A cable loop in a robot's base tends to creep outward as the robot turns, and there it would rub on rough cast iron. I need a guard that keeps it in its track.

Datum is the turning axis and the top of the steel tray the loop rolls on. The sleeve is 26 wide and 20 high on a mean radius of 122, so its outer edge runs at 135. It turns up and over on a bend whose centre is 76 mm above the tray. Guard it from about 70° to 240°.

The tray is 2 mm stainless, reaches radius 159, and has 10 mm screw heads at radius 149. A stop pin on the turning part sweeps over radii 139 to 159, with its lower end 113 mm above the tray. Everything is greased. Quantity is 300 a year.

A plain curved wall does this: a strip of 2 mm stainless, laser-cut and rolled, then stitched to the tray by TIG on the outside, so that no weld bead faces the sleeve. The same stainless as the tray lets both be passivated together.

The inner radius of 136 leaves the sleeve 1 mm, enough to slide but not to wander. The wall runs from 68° to 244°. It is 100 mm high, so it stands 24 mm above the centre of the bend and supports the sleeve where it turns upward. That height also keeps it 13 mm below the stop pin. The outer face at radius 138 leaves 6 mm to the tray's screw heads.

The sleeve slides over the wall's top and end edges as it turns upward. A raw laser-cut edge would fray it, so these edges are broken by 0.3 mm, tumbled or brushed, before the strip is rolled. The model leaves so small a break out; a note beside the wall's sizes in the program calls for it, and the shop's drawing must repeat it.

The model, in FreeCAD:

```python
"""Loop fence."""

import FreeCAD as App
import Part
from FreeCAD import Vector

TRAY_T = 2
FENCE_R, FENCE_H, FENCE_ANGLES = 136, 100, (68, 244)  # top and end edges are broken by 0.3, tumbled or brushed before rolling; it is not drawn

radii = (FENCE_R, FENCE_R + TRAY_T)
angles = FENCE_ANGLES
height = FENCE_H

part = Part.makeCylinder(radii[1], height, Vector(0, 0, 0), Vector(0, 0, 1), angles[1] - angles[0])
part.rotate(Vector(0, 0, 0), Vector(0, 0, 1), angles[0])
part = part.cut(Part.makeCylinder(radii[0], height))

result = part
Part.show(result)
```
